900 a year, three to each reducer. The three gears surround one central 18-tooth pinion, module 0.8, 20°, and each drives a small crankshaft 21.6 mm from the pinion's axis.

Each crankshaft ends in a hexagon, 6.52 mm across flats and 5 mm long, with a clip groove after it. The eccentrics are ground to a flat of this hexagon, so the gear has to keep all three cranks in time. It must be removable only with force and must not slip.

At peak the pinion delivers 1.0 N m, a third to each gear, at about 1,500 rpm of the crank, in grease. Play in the mesh should be 0.04 mm, half of it taken from this gear's teeth. The pinion's teeth are 6 mm wide and cover the hexagon's length. The surrounding wall is 39 mm from the pinion's axis.

With 21.6 mm between centres and 18 teeth on the pinion, module 0.8 gives 36 teeth. The tip diameter is 30.4 mm, which leaves 2.2 mm to the wall.

36 divides by six, so a tooth stands over every corner of the hexagonal bore. The gear can go on in any of six positions and the timing is the same. That holds only if teeth and hexagon agree, so the blank is parted from bar and broached first, then hobbed while held on its hexagon.

The bore is 6.5 mm across flats, a 0.02 mm press on the shaft, with no key or screw. The gear is a plain 5 mm disc as long as its seat. Tooth load is 0.33 N m / 7.2 mm = 46 N, about 30 MPa at the root. Wear matters more than strength, so the steel is 16MnCr5, carburised. The teeth are thinned by 0.02 mm for play, and the parted face is ground.

The model, in FreeCAD:

```python
"""Crank gear."""

from math import acos, cos, pi, radians, sin, tan

import FreeCAD as App
import Part
from FreeCAD import Vector

MODULE = 0.8
PRESSURE_ANGLE = 20
BACKLASH = 0.02
CRANK_TEETH = 36
CRANK_HEX = 6.5
CRANK_GEAR_T = 5


def gear_outline(teeth, z, backlash=BACKLASH):
    """An involute spur gear with a tooth on +x."""
    pitch_r = MODULE * teeth / 2
    base_r, root_r, tip_r = pitch_r * cos(radians(PRESSURE_ANGLE)), pitch_r - 1.25 * MODULE, pitch_r + MODULE
    involute = lambda r: tan(acos(base_r / r)) - acos(base_r / r)
    half_angle = lambda r: (pi * MODULE / 2 - backlash) / (2 * pitch_r) + involute(pitch_r) - involute(max(r, base_r))
    flank = lambda r, side: Vector(r * cos(half_angle(r)), side * r * sin(half_angle(r)), z)

    # One tooth and the root arc that leads to the next one
    step = 2 * pi / teeth
    root_mid = Vector(root_r * cos(step / 2), root_r * sin(step / 2), z)
    next_angle = step - half_angle(root_r)
    next_root = Vector(root_r * cos(next_angle), root_r * sin(next_angle), z)
    tooth = [
        Part.LineSegment(flank(root_r, -1), flank(base_r, -1)).toShape(),
        Part.Arc(flank(base_r, -1), flank(pitch_r, -1), flank(tip_r, -1)).toShape(),
        Part.Arc(flank(tip_r, -1), Vector(tip_r, 0, z), flank(tip_r, 1)).toShape(),
        Part.Arc(flank(tip_r, 1), flank(pitch_r, 1), flank(base_r, 1)).toShape(),
        Part.LineSegment(flank(base_r, 1), flank(root_r, 1)).toShape(),
        Part.Arc(flank(root_r, 1), root_mid, next_root).toShape(),
    ]
    edges = [e.rotated(Vector(0, 0, 0), Vector(0, 0, 1), i * 360 / teeth) for i in range(teeth) for e in tooth]
    return Part.Face(Part.Wire(edges))


gear = gear_outline(CRANK_TEETH, 0).extrude(Vector(0, 0, CRANK_GEAR_T))

hex_r = CRANK_HEX / 2 / cos(radians(30))
corners = [Vector(hex_r * cos(radians(60 * i)), hex_r * sin(radians(60 * i)), 0) for i in range(6)]
hex_hole = Part.Face(Part.makePolygon(corners + corners[:1])).extrude(Vector(0, 0, CRANK_GEAR_T))

result = gear.cut(hex_hole)
Part.show(result)
```
